A 19 mm plastic disc turns on this stem's end and switches helium for a cryopump's displacers. Zero is the underside of the stem's flange, clamped in a seat 60 mm wide and 7 deep. The disc runs at height 36 and serves a central exhaust and two opposite ports at radius 6. The stem fills a 28 mm bore whose return passage is at 25.5. Below zero, sealing rings slide on a 20 mm diameter from 5 to 23 down, and a displacer rises to 26 down; the ports feed this end. A surge chamber above the flange, from radius 18 to 38, fills from the port gas through a pressed-in restrictor (3 × 6 mm), and exchanges gas with the space below through an M5 orifice screw at radius 22.5. Supply is 21.7 bar, return 7.9; 300 a year.

A dry plastic disc needs a hard, flat face, so the stem is 420 stainless, turned from 65 mm bar, drilled, hardened, ground and lapped on top. All passages are straight drillings.

Two 3 mm ports run down into a 15 mm bore in the nose. The 4 mm exhaust stops at 25.5 mm, where a cross hole leads it to a groove facing the return passage. The cross hole runs at right angles to the line of the ports, leaving 2.5 mm of metal between them. O-ring grooves at 19 and 32 mm shut the return off on both sides.

The flange is 7.04 mm thick in a 7 mm seat, so the head above it always clamps it. A radial 3 mm hole holds the restrictor and meets a 2 mm hole up into the surge chamber; an M5 thread takes the orifice.

The nose is 25 mm long: the rings stay on it at the bottom of their travel, and the displacer still clears it by 1 mm.

The model, in build123d:

```python
"""Valve stem."""

from math import cos, radians, sin
from build123d import *

BASE_Z = 360
RETURN_Z = 378.5
STEM_D, STEM_H, STEM_FLANGE_D, STEM_FLANGE_T = 28, 36, 60, 7
STEM_NIP = 0.04
NOSE_D, NOSE_L, NOSE_BORE, NOSE_BORE_TOP = 20, 25, 15, 13
VALVE_R, VALVE_PORT, EXHAUST_D = 6, 3, 4
ORIFICE_R = 22.5
RESTRICTOR_D = 3
BLEED_R = 26
GLAND_W, GLAND_H = 2.65, 1.5  # groove for a cord of 2
STEM_Z = BASE_Z - STEM_FLANGE_T
DISC_Z = STEM_Z + STEM_H


def polar(r, angle):
    return r * cos(radians(angle)), r * sin(radians(angle))


def circle_of(pcd, count, start=0):
    return [polar(pcd / 2, start + 360 * k / count) for k in range(count)]


CENTRE = [(0, 0)]
VALVE_PORTS = circle_of(2 * VALVE_R, 2)


def steps(z, *rows):
    """Corners (diameter, z) of a turned outline that starts at z. A row: diameter, z of its end, chamfer at its start, at its end."""
    corners = []
    for d, end, *chamfers in rows:
        first, last = chamfers or (0, 0)
        corners += [(d - 2 * first, z)] * bool(first) + [(d, z + abs(first)), (d, end - abs(last))] + [(d - 2 * last, end)] * bool(last)
        z = end
    return corners


STEM_SEALS = [RETURN_Z - STEM_Z + side * 6.5 for side in (-1, 1)]
STEM = {"outside": steps(-NOSE_L, (NOSE_D, 0, 0.8, 0), (STEM_FLANGE_D - 0.08, STEM_FLANGE_T + STEM_NIP, 0.4, 0.4), (STEM_D - 0.08, STEM_H, 0, 0.5)),
        "inside": steps(-NOSE_L, (NOSE_BORE, NOSE_BORE_TOP), (0, STEM_H)),
        "grooves": [(STEM_D - 2 * GLAND_H, z, GLAND_W) for z in STEM_SEALS] + [(STEM_D - 5, RETURN_Z - STEM_Z, 6)]}
DOWN = (Align.CENTER, Align.CENTER, Align.MAX)


def turned(outside, inside, grooves=(), recesses=()):
    with BuildPart() as piece:
        with BuildSketch(Plane.XZ):
            Polygon(*[(d / 2, z) for d, z in outside + inside[::-1]], align=None)
            for cuts, side in ((grooves, Align.MIN), (recesses, Align.MAX)):
                for d, z, width in cuts:
                    with Locations((d / 2, z)):
                        Rectangle(d / 2, width, align=(side, Align.CENTER), mode=Mode.SUBTRACT)
        revolve(axis=Axis.Z)
    return piece.part


def holes(plane, places, d, depth):
    """Holes into the piece in hand, from a plane that looks out of it."""
    with Locations(*[plane.location * Pos(*place) for place in places]):
        Cylinder(d / 2, depth, align=DOWN, mode=Mode.SUBTRACT)


def level(z):
    return Plane.XY.offset(z)


def front(y, z):
    return Plane((0, -y, z), (1, 0, 0), (0, -1, 0))


def side(x, z):
    return Plane((x, 0, z), z_dir=(x, 0, 0))


with BuildPart() as stem:
    add(turned(**STEM))
    holes(level(STEM_H), VALVE_PORTS, VALVE_PORT, STEM_H - NOSE_BORE_TOP)
    holes(level(STEM_H), CENTRE, EXHAUST_D, DISC_Z - RETURN_Z)
    holes(front(STEM_D / 2, RETURN_Z - STEM_Z), CENTRE, EXHAUST_D, STEM_D)
    holes(level(STEM_H), [(0, -ORIFICE_R)], 5, STEM_H)
    holes(side(STEM_FLANGE_D / 2, STEM_FLANGE_T / 2), CENTRE, RESTRICTOR_D, STEM_FLANGE_D / 2)
    holes(level(STEM_H), [(BLEED_R, 0)], 2, STEM_H - STEM_FLANGE_T / 2)

result = stem.part
```
